In a ball-screw axis, this part holds the servo motor in line with the screw and sets the height of the screw's bearing block. Each machine has two such axes, so 240 a year.

Datum: base plane z = 0, x = 0 at the bearing block's middle, x toward the motor.

- Screw axis at z = 35. The bearing block's own centre height is 25; it is 25 mm long and 60 mm wide, with M6 bolts at x = ±6.5, y = ±23 that run down into the base.
- Motor face at x = 74.5: 60 mm square, 50 mm pilot 3 mm high, four M5 screws on a 70 mm circle.
- Coupling 32 mm across, from x = 26.5 to 60.5.
- The base has 8 mm dowels at x = −8.5 and 47.5, y = 0, whose spacing may be 1 mm out, and M6 threads at x = 39.5, y = ±23.
- Peaks: thrust 1,070 N at the bearing block, torque 3.8 N m at the motor.

Motor and bearing block must agree in height and direction, so one piece carries both. It is an L milled from a block of 6061-T6, which lets the bearing seat and the motor's pilot be cut true to each other.

The foot is 10 mm thick, the difference between 35 and 25. The bearing's bolts pass through it into the base, so the 1,070 N never reaches the upright wall. That wall carries only the motor's weight and torque.

The wall is 16 mm thick, for M5 threads 10 mm deep. It has a 50 mm pilot seat 4 mm deep and a 36 mm bore. The coupling reaches 2 mm into that bore, with 2 mm of air round it.

One dowel has a round hole. The other has a slot, 2 mm longer than wide and pointing at the first, which takes up the 1 mm spacing error and still fixes the angle.

The model, in build123d:

```python
"""Motor bracket. Here x = 0 is the middle of the axis's stroke, so the bearing block's middle, the brief's x = 0, lies at x = 242.5."""

import math
from build123d import *

RIGHT, LEFT, BACK, FRONT, UP, DOWN = (Vector(v) for v in ((1, 0, 0), (-1, 0, 0), (0, 1, 0), (0, -1, 0), (0, 0, 1), (0, 0, -1)))
CUT = Mode.SUBTRACT
BOTH = (-1, 1)
PITCH = {3: 0.5, 4: 0.7, 5: 0.8, 6: 1, 8: 1.25, 10: 1.5, 16: 2}
CLEAR = {3: 3.4, 4: 4.5, 5: 5.5, 6: 6.6, 8: 9, 10: 11}
LEAD_IN = 0.5
DOWEL_SLOT = 2
SCREW_H = 35
SUPPORT_H = 25
SUPPORT_BOLTS = 46
SPACER_T = SCREW_H - SUPPORT_H
FIXED_AT = 242.5
COUPLING_AT = 286
MOTOR_AT = 317
MOTOR_WALL = 16
FIXED_BOLTS = [(FIXED_AT + x, s * SUPPORT_BOLTS / 2) for x in (-6.5, 6.5) for s in BOTH]
BRACKET_BOLTS, BRACKET_DOWELS = [(COUPLING_AT - 4, s * SUPPORT_BOLTS / 2) for s in BOTH], (234, 290)
MOTOR_W = 60
MOTOR_PILOT = 50
MOTOR_HOLES = 70 / math.sqrt(2)


def facing(at, way=UP, across=None):
    """A place whose z points along way, and whose x along across."""
    return Location(Plane(origin=at, z_dir=way, x_dir=across))


def span(size, middle=0):
    return middle - size / 2, middle + size / 2


def four(dx, dy, z=0, x=0, y=0):
    return [(x + a * dx / 2, y + b * dy / 2, z) for a in BOTH for b in BOTH]


def block(x, y, z, mode=Mode.ADD):
    with Locations((sum(x) / 2, sum(y) / 2, sum(z) / 2)):
        Box(abs(x[1] - x[0]), abs(y[1] - y[0]), abs(z[1] - z[0]), mode=mode)


def rods(points, way, d, length, mode=Mode.ADD):
    with Locations(*[facing(p, way) for p in points]):
        Cylinder(d / 2, length, align=(Align.CENTER, Align.CENTER, Align.MIN), mode=mode)


def holes(points, way, d, depth):
    rods(points, way, d, depth, CUT)


def tapped(points, way, m, depth):
    """Blind threads, drilled three pitches deeper."""
    holes(points, way, m, depth)
    holes(points, way, round(m - PITCH[m], 1), depth + 3 * PITCH[m])


def seat(at, way, d, depth):
    """A bore with a lead-in chamfer."""
    holes([at], way, d, depth)
    with Locations(facing(at, way)):
        Cone(d / 2 + LEAD_IN, d / 2, LEAD_IN, align=(Align.CENTER, Align.CENTER, Align.MIN), mode=CUT)


def dowel_slot(at, way, d, depth, along=RIGHT):
    """Takes the second dowel of a pair: free along the line of the two, and close across it."""
    with BuildSketch(Plane(at, along, way)) as outline:
        SlotCenterToCenter(DOWEL_SLOT, d)
    extrude(outline.sketch, depth, mode=CUT)


with BuildPart() as p:
    block((FIXED_AT - 16.5, MOTOR_AT), span(MOTOR_W), (0, SPACER_T))
    block((MOTOR_AT - MOTOR_WALL, MOTOR_AT), span(MOTOR_W), (0, SCREW_H + MOTOR_W / 2))
    seat((MOTOR_AT, 0, SCREW_H), LEFT, MOTOR_PILOT, 4)
    holes([(MOTOR_AT, 0, SCREW_H)], LEFT, 36, MOTOR_WALL)
    tapped([(MOTOR_AT, y, z) for y, z, _ in four(MOTOR_HOLES, MOTOR_HOLES, y=SCREW_H)], LEFT, 5, 10)
    holes([(x, y, 0) for x, y in FIXED_BOLTS + BRACKET_BOLTS], UP, CLEAR[6], SPACER_T)
    holes([(BRACKET_DOWELS[0], 0, 0)], UP, 8, SPACER_T)
    dowel_slot((BRACKET_DOWELS[1], 0, 0), UP, 8, SPACER_T)

result = p.part
```
